When a wheelchair user stands, a padded block holds the knees. Its post plugs into the legrest and must be adjustable in height and come out without tools. Design the holder on the legrest.

Datum: the post's axis.

- Post: 20 mm square steel tube, 3 mm wall, corners rounded to 4 mm, with a row of 5 mm holes on its front. It slides by hand.
- Latch: a spring plunger with an M8 thread, 5 mm long. Its 4 mm pin ends 9 mm from the seat of its head and must enter the post's holes.
- Legrest: a flat face 17.4 mm behind the axis, 50 mm wide between rounded edges, with four M6 threads, 30 mm apart across and 34 mm apart in height.
- Loads: 400 N forwards at the knees, up to 210 mm above the holder's middle. One knee alone may push, 128 mm to the side.
- Dirt and rain. 1,000 a year.

One knee alone twists the post with 400 N × 0.128 m = 51 N m. A square bore takes that on its faces, so the latch only sets the height.

A square hole is costly to cut but free in an extrusion, so I saw the part from a 6063-T6 profile, drill it in a jig and anodise it. The bore is 20.4 mm, with 3 mm corners, which clear the post's 4 mm ones. The post has 0.2 mm of play on each side.

The body is 44 × 33 mm. Behind the bore the wall is 7.2 mm, up to the legrest's face. In front it is 5.4 mm, chosen for the plunger: its thread fits, and the pin reaches 9 − 5.4 − 0.2 = 3.4 mm into the post, right through the 3 mm wall.

The length is 58 mm. The knees' 84 N m then presses on the bore's ends with about 84 / 0.039 = 2.2 kN. Four 6.6 mm holes beside the bore let long screws pass from the front into the legrest.

The model, in build123d:

```python
"""Post socket."""

import math
from functools import cache
from build123d import *

TUBE_WALL = 3
CLEAR = {3: 3.4, 4: 4.5, 5: 5.5, 6: 6.6, 8: 9, 10: 11}
SADDLE_H = 17
SADDLE_GAP = 0.8
SADDLE_SCREWS = 30
SADDLE_REACH = SADDLE_H + SADDLE_GAP / 2
T_PLAY = 0.2
CALF_SCREWS = (235, 290)
POST_SOCKET = (44, 33)
POST_SOCKET_Z = (262, 320)
POST_SCREW_ZS = (274, 308)
KNEE_POST = (20, 20, TUBE_WALL)  # square, so that one knee alone cannot turn the block
THROUGH = 1000
FRONT = Plane(origin=(0, 0, 0), x_dir=(1, 0, 0), z_dir=(0, -1, 0))  # x, z; looks forward


def cornered(corners):
    """A polygon through corners (x, y) or (x, y, radius)."""
    stops = []
    for k, corner in enumerate(corners):
        here, before, after = (Vector(*p[:2]) for p in (corner, corners[k - 1], corners[(k + 1) % len(corners)]))
        if len(corner) == 2 or not corner[2]:
            stops.append([here])
            continue
        u, v = (before - here).normalized(), (after - here).normalized()
        half, r = math.acos(u.dot(v)) / 2, corner[2]
        stops.append([here + u * r / math.tan(half), here + (u + v).normalized() * (r / math.sin(half) - r), here + v * r / math.tan(half)])
    edges = []
    for stop, following in zip(stops, stops[1:] + stops[:1]):
        if len(stop) == 3:
            edges.append(Edge.make_three_point_arc(*stop))
        if (stop[-1] - following[0]).length > 1e-6:
            edges.append(Edge.make_line(stop[-1], following[0]))
    face = Face(Wire(edges))
    return face if face.normal_at().Z > 0 else -face


def oblong(x0, x1, y0, y1, r=0):
    return cornered([(x0, y0, r), (x1, y0, r), (x1, y1, r), (x0, y1, r)])


def holes(d, spots, plane=Plane.XY, depth=THROUGH):
    with Locations([plane.location * Pos(*spot) for spot in spots]):
        Hole(d / 2, depth)


def prism(face, plane, start, end, mode=Mode.ADD):
    """The face, laid on plane and extruded from start to end along its normal."""
    extrude(plane.offset(start).location * face, end - start, dir=plane.z_dir, mode=mode)


def profile_of(outer, voids):
    return Face(outer.outer_wire(), [void.outer_wire() for void in voids])


CALF_HOLES, POST_SCREWS = ([(s * SADDLE_SCREWS / 2, z) for s in (-1, 1) for z in zs] for zs in (CALF_SCREWS, POST_SCREW_ZS))
KNEE_LATCH_Z = sum(POST_SOCKET_Z) / 2


@cache
def make_post_socket():
    """The knee post slides in it. The bore's axis is the z axis; heights count from the footplates' top, so the socket stands from z = 262 to 320."""
    (w, d), bore = POST_SOCKET, KNEE_POST[0] / 2 + T_PLAY
    with BuildPart() as socket:
        prism(profile_of(oblong(-w / 2, w / 2, SADDLE_REACH - d, SADDLE_REACH, 2), [oblong(-bore, bore, -bore, bore, 3)]), Plane.XY, *POST_SOCKET_Z)
        holes(CLEAR[6], POST_SCREWS, FRONT)
        holes(8, [(0, KNEE_LATCH_Z)], FRONT.offset(d - SADDLE_REACH), d - SADDLE_REACH)
    return socket.part


result = make_post_socket()
```
